Two of these make a birdhouse roof, so 20,000 a year. Measure from the line where their undersides meet at the ridge, in a right angle; each falls at 45 degrees.

They are fixed on two gables, each 13 mm thick, with outer faces 146 mm apart. The gables' slopes end 105 mm down from the ridge. Air vents in the side walls reach to 83.5 mm below the ridge line, measured plumb, and must be sheltered from rain. Trim boards 5 mm thick will cover the panels' ends. With them, the roof may be 210 mm long and 220 mm wide.

Someone may lift the roof with 50 N. The top takes all the sun and rain.

A 10 mm pine board, with its grain along the ridge, is enough to bridge the 120 mm between the gables. I make it 174 mm long, 14 mm past each gable's face, and 184 with the trim.

Down the slope it runs 122 mm on its underside, so its lower edge is 86 mm below the ridge line and hides the vents. A run of 115 mm would end at 81 mm and leave their lower edges open to driving rain.

The ridge edge is ripped at 45 degrees, so two equal panels meet in a plumb mitre that can be glued. No left and right are needed.

Four 3.2 mm holes, countersunk to 6 mm, lie over the middle of the gables' thickness, 45 and 92 mm down the slope. They take 3 mm screws, which hold the joint while the glue sets and share the 50 N afterwards. It is ripped, crosscut, drilled in a jig and painted.

The part in FreeCAD (millimetres):

```python
"""Roof panel."""

import math

import FreeCAD as App
import Part
from FreeCAD import Vector

ROOM, WALL = 120, 13  # depth and thickness
PITCH = 45
ROOF, ROOF_LENGTH, ROOF_RUN = 10, 174, 122  # thickness and length
ROOF_SCREW_RUNS = (45, 92)  # down the slope
ROOF_SCREW = (3, 25)
CLEARANCE = 3.2
ROOF_SECTION = [(0, 0), (ROOF_RUN, 0), (ROOF_RUN, ROOF), (-ROOF * math.tan(math.radians(PITCH)), ROOF)]

points = [Vector(-ROOF_LENGTH / 2, y, z) for y, z in ROOF_SECTION]
panel = Part.Face(Part.makePolygon(points + points[:1])).extrude(Vector(ROOF_LENGTH, 0, 0))

holes = []
for run in ROOF_SCREW_RUNS:
    for x in (-(ROOM + WALL) / 2, (ROOM + WALL) / 2):
        holes.append(Part.makeCylinder(CLEARANCE / 2, ROOF, Vector(x, run, 0)))
        # 90 degree countersink, as deep as its radius
        holes.append(Part.makeCone(0, ROOF_SCREW[0], ROOF_SCREW[0], Vector(x, run, ROOF - ROOF_SCREW[0])))

result = panel.cut(holes)
Part.show(result)
```
